This piece closes the gear case of a small four-wheeled toy from above and carries its electrics. Datum: midway between the wheels at axle height, z up.

- Meets the lower case at z = 0, inside bumper walls at y = ±26.5. Its screw bosses end at z = 3.5 at (0, ±20.5). Wheel hubs start at |x| = 20.4, and the lower case's side blocks between them at 20.3, up to z = 5.3.
- 2 mm axles at y = ±18, borne at |x| = 10.3 to 11.4 and 18.5 to 20.2; each outer bearing pushes up with 9.4 N. Body ribs hold the cover down at z = 7.2.
- 1 mm gear pins at y = 0 and ±6.9, |x| = 9.4 to 19.65; gears up to 11.9 across.
- Two 7 x 16.5 mm motors at y = ±13.05, fronts at x = ±10.2, pressed up with 6 N; their leads must get out.
- Cell with tape: 20.5 x 27 x 5.8.
- Circuit board: underside at z = 11.4, screws at (±13.8, 5), socket at x = -5.6 and switch at x = 5.8, both near y = 25.
- Body posts, 3.5 across, pass at (±13.5, ±21.4).
- A grille at z = 13.4 to 17.8 in front, toward -y, needs a dark background.
- Keep hair out. 100,000 a year.

The cell decides the section. On a flat lid over the gears, at z = 7.2, it would top out at 13.0 and hit the board at 11.4. So the middle is sunk into a channel with its floor at 4.5, and the cell ends 1.1 mm below the board. The channel's underside, at 3.5, just touches the 7 mm motors and takes their 6 N.

It is one ABS moulding, parted at axle height like the bearings it completes. An outer bearing sees 9.4 / (2 x 1.7) = 2.8 MPa. Over the gears the roof's underside is at 6.2, with 0.26 mm to the largest.

Two bosses carry the board, and two ribs hold it up near socket and switch, where plugs and fingers push. A thin wall up to z = 18.8 darkens the grille. The motors' leads leave through 3 x 4.6 mm holes in the channel floor.

The model, in CadQuery:

```python
"""Gear cover. Closes both gear trains, clamps the motors, and carries cell and main board. Here z starts at the ground, 10 mm below the axles"""

import math
import cadquery as cq

DRAFT = 0.7  # of hidden walls, ribs and bosses
THIN = 1.0  # inner mouldings
PIN_PLAY = 0.12
PILOT = 1.35
CLEAR = 1.9
BOSS = 3.5
GRILLE_Z = 25.6
CHASSIS_BOSS = (13.5, 21.4)
AXLE_Z, AXLE_Y = 10, 18
AXLE_D = 2
TRAY_X = 20.2
TRAY_WALL = 1.1
BUMPER_Y = 28
BLOCK_X = 30
WEB_X, THRUST_X = (10.3, 11.4), 18.5  # inner wall and outer thrust face of each gear train
COVER_Y, COVER_Z, CHANNEL_Z, COVER_SCREW_Y = 26.2, 17.2, 14.5, 20.5
MOTOR_D, MOTOR_L, MOTOR_X, MOTOR_SHAFT = 7, 16.5, 10.2, (0.8, 4)  # 716 coreless motor
GEAR_PIN_D, GEAR_PIN_L, GEAR_PIN_X = 1, 10, 9.5
GEAR_PIN_ROOM = (0.2, 0.15)  # at its inner and outer end, for the longest ISO 2338 pin, 10.25
MODULE = 0.3
MOTOR_PINION = (8, 0.3)
FIRST_WHEEL = (33, -0.3)
SECOND_PINION = (9, 0.3)
IDLER = (37, -0.3)
FIRST_X = 11.6
THIRD_X = 16.1
CELL_BAY = (21, 28)
BOARD_Z = 21.4
TONGUE = (11.3, 25.5)
BOARD_SCREW = (13.8, 5)
USB_X = -5.6
SWITCH_X = 5.8


def centres(a, b):
    return MODULE * (a[0] + b[0]) / 2


IDLER_Y = centres(SECOND_PINION, IDLER)
MOTOR_Y = IDLER_Y + centres(MOTOR_PINION, FIRST_WHEEL)
SLOPE = math.tan(math.radians(DRAFT))


def level(z):
    return cq.Workplane("XY", origin=(0, 0, z))


def block(x, y, r, top):
    """A drafted block with round corners, from axle height to top; x and y are its half sizes at the foot."""
    profile = cq.Sketch().rect(2 * x, 2 * y).vertices().fillet(r)
    return level(AXLE_Z).placeSketch(profile).extrude(top - AXLE_Z, taper=DRAFT)


def rib(xs, ys, tip, root):
    """A drafted rib or pocket; its sizes hold at the tip."""
    grow = abs(tip - root) * SLOPE
    width, depth = abs(xs[1] - xs[0]), abs(ys[1] - ys[0])
    return (
        cq.Workplane("XY", origin=(sum(xs) / 2, sum(ys) / 2, root))
        .rect(width + 2 * grow, depth + 2 * grow)
        .workplane(offset=tip - root)
        .rect(width, depth)
        .loft(ruled=True)
    )


def rod(y, d, x0, x1):
    """A cylinder along x at axle height."""
    return cq.Workplane("YZ", origin=(x0, y, AXLE_Z)).circle(d / 2).extrude(x1 - x0)


def seat(y, d, x0, x1):
    """A bearing that is split at axle height, with a lead-in at the lips of both halves."""
    r = d / 2
    lips = (
        cq.Workplane("YZ", origin=(x0, y, AXLE_Z))
        .polyline([(r - 0.2, -0.38), (r + 0.2, 0), (r - 0.2, 0.38), (0.2 - r, 0.38), (-r - 0.2, 0), (0.2 - r, -0.38)])
        .close()
        .extrude(x1 - x0)
    )
    return rod(y, d, x0, x1).union(lips)


def mirrored(x, y):
    return [(x, y), (-x, y)]


def four(x, y):
    return mirrored(x, y) + mirrored(x, -y)


def case_walls(root, motor_root):
    """Webs, thrust pads and motor cradles of the two gear trains, from the parting at axle height to root"""
    walls = []
    rear = MOTOR_X - MOTOR_L
    for s in (1, -1):
        at = lambda *sizes: [s * v for v in sizes]
        walls.append(rib(at(*WEB_X), (-COVER_Y - 1, COVER_Y + 1), AXLE_Z, root))
        for y, half in ((-AXLE_Y, 2), (-IDLER_Y, 1.3), (0, 1.3), (IDLER_Y, 1.3), (AXLE_Y, 2)):
            walls.append(rib(at(THRUST_X, TRAY_X - 0.8), at(y - half, y + half), AXLE_Z, root))
        for y in (-IDLER_Y, 0, IDLER_Y):
            walls.append(rib(at(GEAR_PIN_X - 1, WEB_X[1] - 0.3), at(y - 1.2, y + 1.2), AXLE_Z, motor_root))
        walls.append(rib(at(WEB_X[1] - 0.3, THIRD_X - 0.25), at(-IDLER_Y - 1.3, -IDLER_Y + 0.85), AXLE_Z, root))  # keeps the lone idler in its plane
        for x in (MOTOR_X - 4.5, rear + 2):
            walls.append(rib(at(x, x + THIN), at(MOTOR_Y - MOTOR_D / 2 - THIN, MOTOR_Y + MOTOR_D / 2 + THIN), AXLE_Z, motor_root))
        walls.append(rib(at(rear - 1.1, rear - 0.1), at(MOTOR_Y - MOTOR_D / 2 + 0.4, MOTOR_Y - 1.6), AXLE_Z, motor_root))
    return walls


def axle_seats():
    """The seats of the four axles, half in the lower case and half in the cover."""
    return [seat(y, AXLE_D + PIN_PLAY, s * (WEB_X[0] - 1), s * (WEB_X[0] - 1 + BLOCK_X)) for s in (1, -1) for y in (AXLE_Y, -AXLE_Y)]


def case_seats():
    seats = axle_seats()
    for s in (1, -1):
        for y in (-IDLER_Y, 0, IDLER_Y):
            seats.append(seat(y, GEAR_PIN_D + 0.02, s * (GEAR_PIN_X - GEAR_PIN_ROOM[0]), s * (GEAR_PIN_X + GEAR_PIN_L + GEAR_PIN_ROOM[1])))
        seats.append(rod(s * MOTOR_Y, MOTOR_D, s * (MOTOR_X - MOTOR_L), s * MOTOR_X))
        seats.append(rod(s * MOTOR_Y, MOTOR_SHAFT[0] + 0.8, s * (MOTOR_X - 1), s * FIRST_X))
    return seats


def lead_hole(side):
    """Where a drive motor's leads leave the gear case."""
    x, y = side * (MOTOR_X - MOTOR_L - 1.4), side * (MOTOR_Y + 4.6)
    return level(low).center(x, y).rect(3, 4.6).extrude(CHANNEL_Z - low).edges("|Z").fillet(0.6)


under, low = COVER_Z - THIN, CHANNEL_Z - THIN

room = block(TRAY_X - TRAY_WALL, COVER_Y - THIN, 0.5, under)
room = room.cut(level(low).rect(2 * (WEB_X[1] - 0.3), 2 * BUMPER_Y).extrude(COVER_Z - low))
for wall in case_walls(COVER_Z, CHANNEL_Z):
    room = room.cut(wall)

cover = (
    block(TRAY_X, COVER_Y, 1.5, COVER_Z)
    .cut(rib((-CELL_BAY[0] / 2, CELL_BAY[0] / 2), (-BUMPER_Y, BUMPER_Y), CHANNEL_Z, COVER_Z))
    .cut(room)
    .cut(level(under).pushPoints(four(*CHASSIS_BOSS)).circle((BOSS + 0.5) / 2).extrude(COVER_Z - under))
)
for x, y in mirrored(*BOARD_SCREW):
    height = BOARD_Z - COVER_Z
    cover = cover.union(cq.Workplane(obj=cq.Solid.makeCone(BOSS / 2 + height * SLOPE, BOSS / 2, height, cq.Vector(x, y, COVER_Z))))
cover = (
    cover.copyWorkplane(level(BOARD_Z))
    .pushPoints(mirrored(*BOARD_SCREW))
    .cskHole(PILOT, PILOT + 0.6, 90, depth=BOARD_Z - COVER_Z + 0.5)
)
cover = cover.cut(level(low).pushPoints([(0, COVER_SCREW_Y), (0, -COVER_SCREW_Y)]).circle(CLEAR / 2).extrude(CHANNEL_Z - low))
for s in (1, -1):
    cover = cover.union(rib((-1.5, 4.5), (s * (CELL_BAY[1] / 2 + 0.1), s * (CELL_BAY[1] / 2 + 0.1 + THIN)), BOARD_Z, CHANNEL_Z))  # the ends of the cell's bay
for x, y in ((USB_X, TONGUE[1] - 1.2), (SWITCH_X, TONGUE[1] - 2.2)):  # these back socket and switch
    cover = cover.union(rib((x - 2.5, x + 2.5), (y, y + THIN), BOARD_Z, CHANNEL_Z))
cover = cover.union(rib((-8, 8), (-24.4, -23.4), GRILLE_Z + 3.2, CHANNEL_Z))  # a dark screen behind the grille
for s in (1, -1):
    cover = cover.cut(lead_hole(s))
for tool in case_seats():
    cover = cover.cut(tool)

result = cover
```
